- Outer cover of the gearbox at the end of a floor cleaner's brush roller; 60,000 a year.
- Datum: roller axis; y up; z outward from the case's back; rim at z 11.5.
- Case outline: wrapped round radii of 10.8 at (0, 0), 13.2 at (28.9, 20.7) and 12.9 at (3.1, 17.7).
- Case screw bosses at (42.5, 14.4), (-11.2, 8), (21, 33.6); 2.4 mm pegs at (43.4, 24), (-11.6, 14.5).
- Two gears turn on 2 mm pins at (16.9, 17.2) and (3.1, 17.7). The pins end at z 12.6, the gears at z 11.0.
- The output gear turns about the roller axis and ends at z 11.2. A ball bearing 4 × 9 × 4 is pressed into it, flush with that face. The bearing's inner ring needs a fixed support from this side.
- Radial force on that bearing: 27 N at stall.
- A chassis wall stands at z 14.9 round the roller's end.

The bearing's outer ring turns with the gear, so the lid has to reach into it. I mould a stub in one with a 1.6 mm PC-ABS plate, which saves a separate steel pin and its fit. The stub is 3.96 mm across and slips into the 4 mm bore. A small shoulder stands 0.15 mm from the inner ring, and a chamfered tip finds the ring during assembly.

At stall 27 N acts 2.15 mm from the shoulder. That is 58 N·mm on a section of 6.1 mm³, or 9.5 MPa, which PC-ABS carries easily.

Each gear pin ends in a blind hole in a 4 mm pad. The pads' inner faces at z 11.2 leave the gears 0.2 mm of play at this end, and their outer faces stop at z 13.4, clear of the chassis wall. Round ears cover the screw bosses and pegs.

CAD program (OpenSCAD, mm):

```openscad
// Roller gear lid.

$fn = 180;

eps = 0.01;

THIN = 1.6;
GRIP = 0.04;
LEAD_IN = 0.3;
CLEAR = 2.6;  // for the small thread-forming screws, 2.2
BOSS = 4.6;
PINION_M = 0.5;
PINION_Z = 10;
ROLLER_STAGES = [[PINION_M, PINION_Z, 40], [0.6, 12, 34], [0.6, 34, 26]];  // module, driving teeth, driven teeth
PIN_D = 2.0;
PIN_FLOOR = 0.6;
THRUST_D = 4.0;
DOWEL_D = 2.4;  // moulded pegs that set each lid on its case

function polar(r, angle, about = [0, 0]) = about + r * [cos(angle), sin(angle)];
function spacing(stage) = stage[0] * (stage[1] + stage[2]) / 2;

// about the roller's axis: x forward, y up
third = polar(spacing(ROLLER_STAGES[2]), 80);
second = polar(spacing(ROLLER_STAGES[1]), -2, third);
first = polar(spacing(ROLLER_STAGES[0]), 16, second);

ROLLER_ROUNDS = [[[0, 0], 10.8], [first, 13.2], [third, 12.9]];  // centre, radius
ROLLER_LUGS = [[42.5, 14.4], [-11.2, 8], [21, 33.6]];
ROLLER_DOWELS = [[43.4, 24], [-11.6, 14.5]];
ROLLER_DEPTH = 11.5;

pins = [second, third];
bore = 4.0;  // of the outer bearing
wide = 4.0;
face = 11.2;  // outer face of the roller's output gear

module discs(d, centres)
    for (c = centres) translate(c) circle(d = d);

// Round solids of diameter d from z0 up to z1.
module rods(d, centres, z0, z1)
    translate([0, 0, z0]) linear_extrude(z1 - z0) discs(d, centres);

// Lead-in chamfers for holes of diameter d that open downward at z.
module mouths(d, centres, z)
    for (c = centres)
        translate([c[0], c[1], z - eps])
            cylinder(h = LEAD_IN + 0.1 + eps, r1 = d / 2 + LEAD_IN + eps, r2 = d / 2 - 0.1);

module dowel_holes(centres, z) {
    rods(DOWEL_D + 2 * GRIP, centres, z, z + 5);
    mouths(DOWEL_D + 2 * GRIP, centres, z);
}

// The outline of a band laid round the gears.
module roller_rounds()
    hull()
        for (r = ROLLER_ROUNDS) translate(r[0]) circle(r = r[1]);

// the stub that carries the output gear's outer bearing
module stub()
    rotate_extrude()
        polygon([
            [0, face - wide + 0.2],
            [bore / 2 - 0.4, face - wide + 0.2],
            [(bore - GRIP) / 2, face - wide + 0.7],
            [(bore - GRIP) / 2, face + 0.15],
            [bore / 2 + 0.7, face + 0.15],
            [bore / 2 + 0.7, ROLLER_DEPTH + eps],
            [0, ROLLER_DEPTH + eps]
        ]);

difference() {
    union() {
        translate([0, 0, ROLLER_DEPTH]) linear_extrude(THIN) {
            roller_rounds();
            discs(BOSS + 0.2, ROLLER_LUGS);
            discs(DOWEL_D + 2.4, ROLLER_DOWELS);
        }
        rods(THRUST_D, pins, ROLLER_DEPTH - 0.3, ROLLER_DEPTH + THIN + 0.3);
        stub();
    }
    rods(PIN_D + 0.15, pins, 10, PIN_FLOOR + 12.1);
    mouths(PIN_D + 0.15, pins, ROLLER_DEPTH - 0.3);
    rods(CLEAR, ROLLER_LUGS, 10, 15);
    dowel_holes(ROLLER_DOWELS, ROLLER_DEPTH);
}
```
